This part joins a soft rubber suction cup to a robot tool's G1/8 parallel vacuum port and carries the air between them. Taking the cup's flat top face as datum, the cup's socket below it has a 4.4 mm throat to 3 mm depth, then a 5.8 mm pocket to 5.8 mm depth; the throat seals when stretched 10 to 15%, and the wetted cup is pushed on by thumb and changed without tools. The port's face, with a 17 mm spot face, 0.6 mm countersink and 9 mm of thread, may lie up to 8 mm above the datum, including a 1 mm sealing washer. The part is tightened to 4 N m by spanner, holds the cup against a 16 N pull, and mustn't bend under 100 N sideways, 10 mm below the datum. It may weigh 8 g; 20,000 are needed a year.

The sideways knock and the mass limit settle the material. A 5 mm neck stretches the throat by 14%. With a 2 mm bore its section modulus is 12.0 mm³, so 100 N at 10 mm gives 84 MPa, about 190 at the root radius. Aluminium 6061-T6 yields at about 240 MPa, and the part weighs about 4.3 g; brass would weigh over 13 g.

It is turned from 14 mm hexagon bar, so the spanner flats need no cutting. The hexagon is 5.5 mm high, with a flat 13.7 mm shoulder on each side: one for the washer, one for the cup.

The neck is 3 mm long, to match the throat. A 6.5 mm head behind it catches the cup. Its 25° lead-in starts from a flat of about 4.3 mm, which enters the throat freely, and its edges are rounded to spare the rubber.

The 8.5 mm stud fits the port, and its 1.4 mm run-out hides in the washer and countersink.

The model, in CadQuery:

```python
"""Nipple."""

import math
import cadquery as cq


def tan(degrees):
    return math.tan(math.radians(degrees))


thread_d = 9.728  # ISO 228-1 G1/8 A, into the tool's vacuum port
stud_length = 8.5
stud_chamfer = 0.8
stud_root_r = 0.3
hex_af = 14  # DIN 475 SW 14, for a spanner
hex_height = 5.5
shoulder_d = 13.7
hex_chamfer_angle = 35
bore_d = 2
bore_chamfer = 0.1
neck_d = 5
neck_length = 3
neck_root_r = 0.2
head_d = 6.5  # keeps a wet cup on, and a thumb still pushes the cup over it
head_length = 2.5
lead_length = 2  # leaves the tip's flat narrower than the cup's throat
lead_angle = 25
crest_r = 0.8
head_edge_r = 0.3  # no sharp edge meets the cup
stud_top = hex_height + stud_length
spigot_length = neck_length + head_length
corner_d = hex_af / math.cos(math.radians(30))
hex_chamfer_drop = (corner_d - shoulder_d) / 2 * tan(hex_chamfer_angle)
tip_d = head_d - 2 * lead_length * tan(lead_angle)


def corner(d, z):
    """Selects the sketch's vertex at the given diameter and z."""
    return cq.selectors.NearestToPointSelector((d / 2, z, 0))


# Turned outline: head, neck, chamfered body and stud
outline = (
    cq.Sketch()
    .polygon(
        [
            (0, -spigot_length),
            (tip_d / 2, -spigot_length),
            (head_d / 2, lead_length - spigot_length),
            (head_d / 2, -neck_length),
            (neck_d / 2, -neck_length),
            (neck_d / 2, 0),
            (shoulder_d / 2, 0),
            (corner_d / 2, hex_chamfer_drop),
            (corner_d / 2, hex_height - hex_chamfer_drop),
            (shoulder_d / 2, hex_height),
            (thread_d / 2, hex_height),
            (thread_d / 2, stud_top),
            (0, stud_top),
            (0, -spigot_length),
        ]
    )
    .vertices(corner(thread_d, stud_top))
    .chamfer(stud_chamfer)
    .reset()
    .vertices(corner(thread_d, hex_height))
    .fillet(stud_root_r)
    .reset()
    .vertices(corner(neck_d, 0) + corner(neck_d, -neck_length))
    .fillet(neck_root_r)
    .reset()
    .vertices(corner(head_d, lead_length - spigot_length))
    .fillet(crest_r)
    .reset()
    .vertices(corner(tip_d, -spigot_length) + corner(head_d, -neck_length))
    .fillet(head_edge_r)
    .reset()
)
nipple = cq.Workplane("XZ").placeSketch(outline).revolve(360, (0, 0, 0), (0, 1, 0))

# Spanner flats
nipple = nipple.intersect(
    cq.Workplane("XY").polygon(6, corner_d).extrude(stud_top, both=True)
)

# Vacuum bore, countersunk at both ends
nipple = (
    nipple.faces(">Z")
    .workplane()
    .hole(bore_d)
    .faces("<Z or >Z")
    .edges(cq.selectors.RadiusNthSelector(0))
    .chamfer(bore_chamfer)
)

result = nipple
```
